Turning a garden tap's handle must raise a rubber washer off its seat. This part links the two. Heights are in mm above the seat's face, with the tap shut.

- The seat is 12.2 mm across. The washer is 12.7 × 4 mm, squeezed by 0.5 and held by an M4×10 pan-head screw whose head sinks 0.5 into it.
- The body's 5/8-10 stub Acme thread, 14.4 mm in the bore, runs from 8.8 to 21.3. A fixed washer there, with a 9.3 mm hole, ends the 6 mm lift.
- Above it come a rubber packing with an 8.6 mm free hole, fitted from the top, and a nut with a 9.2 mm hole, up to 28.5.
- The handle has a 7.1 mm square socket with 1.1 mm corner radii, from 33.4 to 38.5. An M4×8 screw clamps its 1.5 mm web to the stem's end.
- Torque reaches 6 N m. The water is at up to 70 °C.
- 200,000 a year.

Almost everything here is round, so I turn the stem from free-cutting C360 brass bar, mill the square and tumble off burrs that would cut the packing.

The 7 mm threaded collar tops out at 15.3 mm, which leaves the 6 mm lift. Below it a 9 mm waist gives the threading tool room to run out. The washer sits in a cup 14.2 mm outside, so that it passes the body's thread. The cup is 2.5 mm deep: it keeps the rubber from spreading, and its rim stays 1 mm above the seat's face.

The shank is 9 mm, a stretch fit in the packing. The 7 mm square has its corners turned to 8.4 mm so that they slip through the packing's hole, and a short cone leads the rubber onto the shank. Taken as a 7 mm round with a 4 mm hole, the square sees 6,000 / 60 = 100 MPa of shear. Both holes are tapped 8.5 mm deep for 6.5 mm of screw.

The part in CadQuery (millimetres):

```python
"""Stem, with the tap shut. Z = 0 is 7.5 mm below the seat's face, so heights here are 7.5 more than in the brief."""

from math import ceil, radians, tan
import cadquery as cq

CHAMFER = 0.4
NECK_TOP = 30
STEM_THREAD, STEM_PITCH, STEM_MINOR, ACME = 15.88, 25.4 / 10, 14.4, 29  # 5/8-10 stub Acme, ASME B1.8
ROOT_PLAY = 0.1
BACKLASH = 0.1
SEAT_Z = 7.5
SEAL_D = 12.7
SEAL_T = 4
SUPPORT_T = 1.2
SQUEEZE = 0.5
SCREW_D = 4
TAP_DRILL, TAP_DEPTH, DRILL_DEPTH = 3.3, 8.5, 10.6
HANDLE_Z = 43.7
HEAD_SEAT = 3.8
WEB = 1.5
SHANK_D = 9
LIFT, COLLAR_H, COLLAR_CHAMFER = 6, 7, 1
HOLDER_D, HOLDER_DEPTH, HOLDER_BACK = 14.2, 2.5, 1.5  # cup of the seat washer
SQUARE, SQUARE_H = 7, 5.7  # its shoulder stands clear of the hub
SQUARE_D, SHANK_LEAD = 8.4, 0.6  # the square's corners pass through the packing, and a cone leads it onto the shank
LEDGE_Z = NECK_TOP - SUPPORT_T
SEAL_Z = SEAT_Z - SQUEEZE
HOLDER_Z = SEAL_Z + SEAL_T
STEM_FOOT = HOLDER_Z - HOLDER_DEPTH
STEM_TOP = HANDLE_Z + HEAD_SEAT - WEB
SHANK_TOP = STEM_TOP - SQUARE_H
COLLAR_TOP = LEDGE_Z - LIFT
COLLAR_FOOT = COLLAR_TOP - COLLAR_H


def revolved(*points):
    """A half section, given as radius and height, turned about the Z axis."""
    return cq.Workplane("XZ").polyline(points).close().revolve(360, (0, 0, 0), (0, 1, 0))


def acme_groove():
    """The radius of the stem thread's root and the groove's width there, on the collar."""
    root = STEM_MINOR / 2 - ROOT_PLAY
    depth = abs(root - (STEM_THREAD + STEM_MINOR) / 4)
    return root, STEM_PITCH / 2 + BACKLASH - 2 * depth * tan(radians(ACME / 2))


def acme_turns(first, last):
    """Whole turns of that groove, between those two heights."""
    root, width = acme_groove()
    depth = (STEM_THREAD - STEM_MINOR) / 2 + 2 * ROOT_PLAY
    mouth, wide = root + depth, width + 2 * depth * tan(radians(ACME / 2))
    turn = (
        cq.Workplane("XZ")
        .polyline([(root, -width / 2), (mouth, -wide / 2), (mouth, wide / 2), (root, width / 2)])
        .close()
        .sweep(cq.Wire.makeHelix(STEM_PITCH, STEM_PITCH, root), isFrenet=True)
    )
    return [turn.translate((0, 0, first + n * STEM_PITCH)) for n in range(ceil((last - first) / STEM_PITCH))]


shank, collar, holder, end = SHANK_D / 2, STEM_THREAD / 2, HOLDER_D / 2, SQUARE_D / 2
stem = revolved(
    (0, HOLDER_Z), (SEAL_D / 2, HOLDER_Z), (SEAL_D / 2, STEM_FOOT), (holder, STEM_FOOT),
    (holder, HOLDER_Z + HOLDER_BACK), (shank, HOLDER_Z + HOLDER_BACK), (shank, COLLAR_FOOT),
    (collar - COLLAR_CHAMFER, COLLAR_FOOT), (collar, COLLAR_FOOT + COLLAR_CHAMFER),
    (collar, COLLAR_TOP - COLLAR_CHAMFER), (collar - COLLAR_CHAMFER, COLLAR_TOP), (shank, COLLAR_TOP),
    (shank, SHANK_TOP - SHANK_LEAD), (end, SHANK_TOP), (end, STEM_TOP - CHAMFER), (end - CHAMFER, STEM_TOP), (0, STEM_TOP),
)
for groove in acme_turns(COLLAR_FOOT - STEM_PITCH, COLLAR_TOP):
    stem = stem.cut(groove)

# drive square
stem = stem.cut(
    cq.Workplane("XY", origin=(0, 0, SHANK_TOP)).circle(SHANK_D).rect(SQUARE, SQUARE).extrude(SQUARE_H)
)

# tapped holes
tapped = revolved(
    (0, 0), (SCREW_D / 2, 0), (SCREW_D / 2, TAP_DEPTH), (TAP_DRILL / 2, TAP_DEPTH),
    (TAP_DRILL / 2, DRILL_DEPTH), (0, DRILL_DEPTH + 0.3 * TAP_DRILL),
)
stem = stem.cut(tapped.translate((0, 0, HOLDER_Z)))
stem = stem.cut(tapped.rotate((0, 0, 0), (1, 0, 0), 180).translate((0, 0, STEM_TOP)))

result = stem
```
